- Job: tie the tops of a food cabinet's two rear posts together, carry the roof's rear and take the upper screws of the rear panel.
- Datum: x from the cabinet's middle, z from the floor.
- Posts: 25.4 square, outer faces at x ±236, tops at z 1,203.98.
- Roof: its underside lies at z 1,238.9.
- Side rails: 25.4 square, top flush under the roof, welded against the rail's front face near both ends.
- Rear panel: lies flat on the rear face, with M5 screws at x ±145 and ±223.3, all at z 1,220. It comes off for service.
- Load: people who pull at locked doors on both sides at once stretch the rail with 600 N.
- Number: 150 a year.

Between post tops and roof there are 34.9 mm, which a 25.4 × 34.925 tube fills. It is sawn from 6063-T6 to 472, so it covers both posts fully and can be welded round them.

The extra height over the side rails leaves 9.5 of face beneath them, enough for a weld along their lower edges. A pull of 600 N on 221 mm², the section less one screw hole, is under 3 MPa. It acts at the front face, 12.7 off the middle, and that bending adds about 5 MPa, so strength doesn't set the wall.

The panel's threads do. At 2.1 the wall takes countersunk steel rivet nuts: a 7 mm hole with a 1 mm countersink, so that the nut sits flush and the panel lies flat. The four holes are all in the rear face, and are drilled in the frame's jig once the welding is done.

The part in build123d (millimetres):

```python
"""Rear head rail.

Origin in the middle of the tube, z up. The face with the holes is drawn toward -y; a half turn about z brings it to the cabinet's rear.
"""

from build123d import *

SIDES = (1, -1)  # right, left
FRONT = (0, -1, 0)
CUT = Mode.SUBTRACT
RIVET_HOLE = {4: 6, 5: 7}
RIVET_HEAD = 1
POST_X = 223.3
ROOF_Z = 1238.9
TUBE, TUBE_H, TUBE_WALL = 25.4, 34.925, 2.1
POST_OUT = POST_X + TUBE / 2
HEAD_Z = ROOF_Z - TUBE_H
PANEL_SCREW_Z, PANEL_SCREW_PITCH, PANEL_SCREW_ROWS, TOP_SCREW_X = 540, 170, 5, 145


def flank(x):
    return Plane.YZ.offset(x)


def seats(points, way):
    return [Plane(origin=p, z_dir=way).location for p in points]


def turn(profile, plane=Plane.XY, mode=Mode.ADD):
    """Revolves (radius, height) points about the plane's normal."""
    with BuildSketch(Plane.XZ) as section:
        Polygon(*profile, align=None)
    revolve(plane * section.sketch, Axis(plane.origin, plane.z_dir), mode=mode)


def tube(plane, w, h, length):
    with BuildSketch(plane) as section:
        Rectangle(w, h)
        Rectangle(w - 2 * TUBE_WALL, h - 2 * TUBE_WALL, mode=CUT)
    extrude(section.sketch, amount=length)


def rivet_holes(d, points, way):
    """Countersunk holes through one wall of a tube, for flush rivet nuts."""
    r = RIVET_HOLE[d] / 2
    for place in seats(points, way):
        turn([(0, 0), (r + RIVET_HEAD, 0), (r, -RIVET_HEAD), (r, -TUBE_WALL), (0, -TUBE_WALL)], Plane(place), CUT)


PANEL_POINTS = [(s * POST_X, PANEL_SCREW_Z + k * PANEL_SCREW_PITCH) for s in SIDES for k in range(PANEL_SCREW_ROWS)]
PANEL_POINTS += [(s * TOP_SCREW_X, PANEL_POINTS[-1][1]) for s in SIDES]

with BuildPart() as rail:
    tube(flank(-POST_OUT), TUBE, TUBE_H, 2 * POST_OUT)
    rivet_holes(5, [(x, -TUBE / 2, z - HEAD_Z - TUBE_H / 2) for x, z in PANEL_POINTS if z > HEAD_Z], FRONT)

result = rail.part
```
